- Carries the thin sheet roof that shuts an aircraft's engine bay off from the wing above. Two side by side hold each roof.
- Datum: the firewall's front face, and the roof's upper side.
- Firewall: one M5 screw comes through it for each bearer, 10 mm above the roof.
- Roof: stainless sheet of 0.5 mm, fixed from below by four M4 screws, 45, 145, 245 and 345 mm ahead of the firewall.
- Wing: its underside is about 28 mm above the roof at the firewall, and comes down to about 24 mm some 140 mm ahead of it.
- Load on each bearer: about 80 N up or down, spread along it, with engine vibration.
- Warm air on the far side of the sheet.
- 48 a year for two engine bays on each aircraft.

This is a cantilever on one screw, in a gap of 24 mm. The firewall end needs depth, because there the moment becomes a pull on the screw. I make it 20 mm high, which leaves at least 6 mm under the wing. 80 N at mid-length is 14 N m. That bends the root with about 22 MPa and pulls the M5 with about 1.4 kN, both low.

Toward the tip the moment fades, so the bar tapers to 13 mm. It can't go much lower, as the last M4 thread with its drill point needs 10.5 mm. The length of 360 mm puts the front screw 15 mm from the end.

Its thickness is 10 mm, enough for the M5 thread in the end, which is 16 mm deep. The profile is cut by laser from 6061-T6 plate, then drilled and tapped. One bearer could twist on its screw; the roof's four screws stop that.

The model, in CadQuery:

```python
"""Roof bearer. Forward from the firewall at x = 0; the roof lies on y = 0."""

import cadquery as cq

PITCH = {3: 0.5, 4: 0.7, 5: 0.8, 6: 1.0, 8: 1.25, 10: 1.5, 12: 1.75}


def steps(a, b, n): return [a + (b - a) * k / (n - 1) for k in range(n)]


def tapped(plane, points, d, depth):
    """Blind threads with their tap drill, running in against the plane's normal."""
    thread = cq.Workplane(plane).pushPoints(points).circle(d / 2).extrude(-depth)
    drill = cq.Workplane(plane).pushPoints(points).circle((d - PITCH[d]) / 2).extrude(-(depth + 3.5 * PITCH[d]))
    return thread.union(drill)


BEARER = (360, 20, 13, 10)
BEARER_SCREWS = steps(45, 345, 4)

length, root, tip, thickness = BEARER

result = (
    cq.Workplane("XY")
    .polyline([(0, 0), (0, root), (-length, tip), (-length, 0)])
    .close()
    .extrude(thickness / 2, both=True)
    .edges("|Z").edges("<X").edges(">Y")
    .fillet(5)
    .cut(tapped("YZ", [(root / 2, 0)], 5, 16))
    .cut(tapped("XZ", [(-a, 0) for a in BEARER_SCREWS], 4, 8))
)
```
